Please design a lid for the spare cable way in the roof of the robot's base. The way is a 60 mm round hole. It stays shut until a customer wants to run cables through it.

The hole opens in the middle of a flat machined pad, about 90 × 110 mm. Four M6 threads stand ±29 mm from the hole's centre along the short side and ±39 mm along the long side. A 1 mm rubber gasket goes under the lid.

Somebody will stand on it, so allow 1,000 N over the hole. It must keep out dust and splashed oil (IP54) and come off with one hex key. We need 600 a year.

A flat lid on a flat pad needs no bends, so it is one laser-cut blank of mild steel, painted.

The foot load settles the thickness. Spread over the 60 mm hole, 1,000 N is 0.35 MPa. A 3 mm disc supported at its edge then sees 1.24 × 0.35 × 30² / 3² = 44 MPa, well within mild steel.

The outline is 84 × 104 mm with 10 mm corners cut off, which keeps it about 3 mm inside the pad, so no edge overhangs to catch a boot. The four 6.6 mm holes leave 9.7 mm of metal to the straight edges. Between each screw hole and the cable way there is a 15 mm band for the gasket to seal on.

CAD program (build123d, mm):

```python
"""Roof cover."""

from collections import namedtuple
from build123d import *

HERE = Location()


def up(z):
    return Pos(0, 0, z)


PITCH = {3: 0.5, 4: 0.7, 5: 0.8, 6: 1, 8: 1.25, 10: 1.5, 12: 1.75, 16: 2, 20: 2.5}
TAP_DRILL = {3: 2.5, 4: 3.3, 5: 4.2, 6: 5, 8: 6.8, 10: 8.5, 12: 10.2, 16: 14, 20: 17.5}
Flat = namedtuple("Flat", "name at length width depth")
Sheet = namedtuple("Sheet", "t outline holes leg leg_holes windows radius", defaults=((), (), (), (), 0))  # holes (x, y, d); a leg stands up along y = 0
ROOF_OUTLINE = [(42, -42), (42, 42), (32, 52), (-32, 52), (-42, 42), (-42, -42), (-32, -52), (32, -52)]
ROOF_COVER = Sheet(3, ROOF_OUTLINE, [(x, y, 6.6) for x in (-29, 29) for y in (-39, 39)])


def spun(profile, at=HERE):
    """A solid of revolution about z from corners (radius, z), or (radius, z, fillet)."""
    with BuildPart() as body:
        with BuildSketch(Plane.XZ):
            add(outlined(profile))
        revolve(axis=Axis.Z)
    return at * body.part


def outlined(corners, radius=0):
    """A face through corners (x, y) or (x, y, fillet); radius rounds all of them."""
    points = [c[:2] for c in corners]
    if sum(a[0] * b[1] - a[1] * b[0] for a, b in zip(points, points[1:] + points[:1])) < 0:
        points.reverse()
    with BuildSketch() as face:
        Polygon(*points, align=None)
        if radius:
            fillet(face.vertices(), radius)
        for x, y, r in (c for c in corners if len(c) == 3):
            fillet(face.vertices().sort_by_distance((x, y, 0))[0], r)
    return face.sketch


def prism(face, low, high, at=HERE):
    return at * up(low) * Solid.extrude(face.faces()[0], (0, 0, high - low))


def drilled(holes):
    """What drills, reamers and taps take away."""
    tools = []
    for kind, d, depth, places in holes:
        core = TAP_DRILL[d] if kind == "tap" else d - 0.3 if kind == "ream" else d
        deep = drill_depth(kind, d, depth)
        profile = [(0, 0), (d / 2, 0), (d / 2, -depth)] + [(core / 2, -depth), (core / 2, -deep)] * (core < d) + [(0, -deep - 0.182 * core * (kind != "flat"))]
        tool = spun(profile)
        tools += [place * tool for place in places]
    return tools


def drill_depth(kind, d, depth):
    return depth + (2 * PITCH[d] if kind == "tap" else 1 if kind == "ream" else 0)


def machine(seats=(), holes=()):
    """Cuts seats, flats and holes from the part that is being built."""
    for s in seats:
        corners = [(x * s.length / 2, y * s.width / 2) for x, y in ((-1, -1), (1, -1), (1, 1), (-1, 1))] if isinstance(s, Flat) else None
        if corners:
            add(prism(outlined(corners, 10), 0, s.depth, s.at), mode=Mode.SUBTRACT)
        else:
            mouth = [(s.d / 2, s.depth - 1), (s.d / 2 + 1, s.depth)] if s.fit else [(s.d / 2, s.depth)]
            add(spun([(0, 0), (s.d / 2, 0), *mouth, (0, s.depth)], s.at), mode=Mode.SUBTRACT)
    for group in holes:
        add(drilled([group]), mode=Mode.SUBTRACT)


def sheet_face(outline, holes, windows=()):
    with BuildSketch() as face:
        if isinstance(outline, list):
            add(outlined(outline))
        elif isinstance(outline, Sketch):
            add(outline)
        else:
            Circle(outline / 2)
        for x, y, d in holes:
            with Locations((x, y)):
                Circle(d / 2, mode=Mode.SUBTRACT)
        for x, y, w, h in windows:
            with Locations((x, y)):
                Rectangle(w, h, mode=Mode.SUBTRACT)
    return face.sketch


piece = ROOF_COVER
holes = ()

t, outer = piece.t, piece.t + (piece.radius or piece.t)
with BuildPart() as part:
    extrude(sheet_face(piece.outline, piece.holes, piece.windows), t)
    if piece.leg:
        extrude(Plane.XZ * sheet_face(piece.leg, piece.leg_holes), -t)
        with BuildSketch(Plane.YZ.offset(piece.leg[-1][0])):
            with Locations((outer, outer)):
                Circle(outer)
                Circle(outer - t, mode=Mode.SUBTRACT)
            Rectangle(outer, outer, align=Align.MIN, mode=Mode.INTERSECT)
        extrude(amount=piece.leg[0][0] - piece.leg[-1][0])
    machine(holes=holes)

result = part.part
```
